- Two of these, face to face, join a drone's leg to its skid.
- Datum: the skid's axis is x, the leg's axis is y, and the halves meet at z = 0.
- Skid: aluminium tube, 16 mm outside, running through, with 3.2 mm cross holes along z at x = ±19.
- Leg: carbon tube, 20 mm outside, 18 inside, ending at y = 10.5, with a 3.2 mm cross hole along z at y = 27.
- Neither tube may turn or slide.
- A hard flat landing sends 90 N from the skid into the leg, which leans 25° off vertical.
- Used on grass and paving, 0 to 40 °C, often damp underneath.
- 4,000 pieces a year, all alike.

Both halves can be the same moulding if the split runs through both tube axes, so one tool makes all 4,000. Glass-filled nylon is stiff enough to clamp with.

Each half stops 0.2 mm short of the split. The 0.4 mm gap lets three M3 screws pull the halves onto the tubes instead of onto each other. The screws also pass through the tubes' cross holes, so nothing turns or slides. Flat-topped bosses give heads and nuts a level seat.

The leg's end stands on a 2.3 mm web above the skid. A landing's 82 N along the leg then presses on plastic, and the screws are spared.

Walls round the tubes are 2 mm. The leg's sleeve starts at y = 8, which leaves about 3.4 mm of plastic at most under the leg's end. A sleeve that widened from y = 0 would make it up to 6 mm thick there, and it would sink and form voids. The end faces at x = ±26 and y = 35 and the leg's seat are 10 to 12 mm deep in the tool, and would scrape if they stood square to the split. So the end faces and the sleeve's underside lean 1°, narrowing away from the split. The seat leans 1° too, rising from y = 10.3 at the split to 10.5 at its outermost edge. The leg lands on that edge first: if only the outermost 1 mm of its rim bears, 12 mm² in both halves together, 82 N make 7 MPa instead of the whole rim's 1.4, which the nylon carries easily.

The fitting holds 52 mm of skid and 24.5 mm of leg, with thin gussets beside the split bracing the corner between them.

CAD program (FreeCAD, mm):

```python
"""Tee half."""

import math

import FreeCAD as App
import Part
from FreeCAD import Vector

DRAFT = 1
CLEAR = {2: 2.2, 2.2: 2.4, 2.5: 2.7, 2.9: 3.2, 3: 3.2, 4: 4.3}
STRUT_D = 20
SKID_D = 16
TEE_WALL, TEE_H, TEE_HALF, TEE_GAP, TEE_STRUT_BOLT, TEE_SKID_BOLT, TEE_STRUT_PAD, TEE_SKID_PAD = 2, 35, 26, 0.2, 27, 19, 13.6, 11.1


def tan(degrees):
    return math.tan(math.radians(degrees))


def rod(a, b, d):
    """A cylinder from a to b."""
    axis = Vector(*b) - Vector(*a)
    return Part.makeCylinder(d / 2, axis.Length, Vector(*a), axis)


def pin(a, b, d, draft=DRAFT):
    """A drafted boss or core pin: d across at its tip b, thicker toward its root a."""
    axis = Vector(*b) - Vector(*a)
    return Part.makeCone(d / 2 + axis.Length * tan(draft), d / 2, axis.Length, Vector(*a), axis)


def turned(profile):
    """The solid of a closed (radius, position) outline about Y."""
    points = [Vector(r, s, 0) for r, s in profile]
    face = Part.Face(Part.makePolygon(points + points[:1]))
    return face.revolve(Vector(0, 0, 0), Vector(0, 1, 0), 360)


def keep_side(shape, point, normal):
    """The part of a shape on the side of a plane that the normal points to."""
    side = Part.makeBox(200, 200, 100, Vector(-100, -100, 0))
    side.Placement = App.Placement(Vector(*point), App.Rotation(Vector(0, 0, 1), Vector(*normal)))
    return shape.common(side)


TEE_BOLTS = [(0, TEE_STRUT_BOLT, TEE_STRUT_PAD), (-TEE_SKID_BOLT, 0, TEE_SKID_PAD), (TEE_SKID_BOLT, 0, TEE_SKID_PAD)]


def tee_tubes(past=1.0):
    """The room of strut (up Y) and skid (along X) in a T-fitting."""
    strut = rod((0, TEE_H + past, 0), (0, SKID_D / 2, 0), STRUT_D)
    strut = keep_side(strut, (0, SKID_D / 2 + 2.5, STRUT_D / 2), (0, 1, -tan(DRAFT)))  # drafted; the strut stands on its outermost edge
    return [strut, rod((TEE_HALF + past, 0, 0), (-TEE_HALF - past, 0, 0), SKID_D)]


def make_tee_half():
    strut, skid = STRUT_D / 2 + TEE_WALL, SKID_D / 2 + TEE_WALL
    tee = rod((TEE_HALF, 0, 0), (-TEE_HALF, 0, 0), 2 * skid)
    sleeve = turned([(0, 0), (strut, 0), (strut, TEE_H - 3), (strut + 0.5, TEE_H - 2.5), (strut + 0.5, TEE_H), (0, TEE_H)])
    sleeve = keep_side(sleeve, (0, SKID_D / 2, 0), (0, 1, -tan(DRAFT)))  # a lower start would leave a lump under the strut's end

    # gussets
    corners = [(-TEE_HALF + 1, skid - 1), (TEE_HALF - 1, skid - 1), (strut - 1, TEE_H - 5), (1 - strut, TEE_H - 5)]
    points = [Vector(x, y, 0) for x, y in corners]
    gussets = Part.Face(Part.makePolygon(points + points[:1])).extrude(Vector(0, 0, 2.2))

    pins = [pin((x, y, 4), (x, y, pad), 7) for x, y, pad in TEE_BOLTS]
    for piece in [sleeve, gussets] + pins:
        tee = tee.fuse(piece)
    tee = tee.removeSplitter()

    tee = keep_side(tee, (0, 0, TEE_GAP), (0, 0, 1))
    for x, y in ((-TEE_HALF, 0), (TEE_HALF, 0), (0, TEE_H)):  # drafted end faces
        tee = keep_side(tee, (x, y, 0), (-x, -y, -math.hypot(x, y) * tan(DRAFT)))

    for tube in tee_tubes():
        tee = tee.cut(tube)
    for x, y, pad in TEE_BOLTS:
        tee = tee.cut(rod((x, y, 0), (x, y, pad + 1), CLEAR[3]))
    return tee.removeSplitter()


result = make_tee_half()
Part.show(result)
```
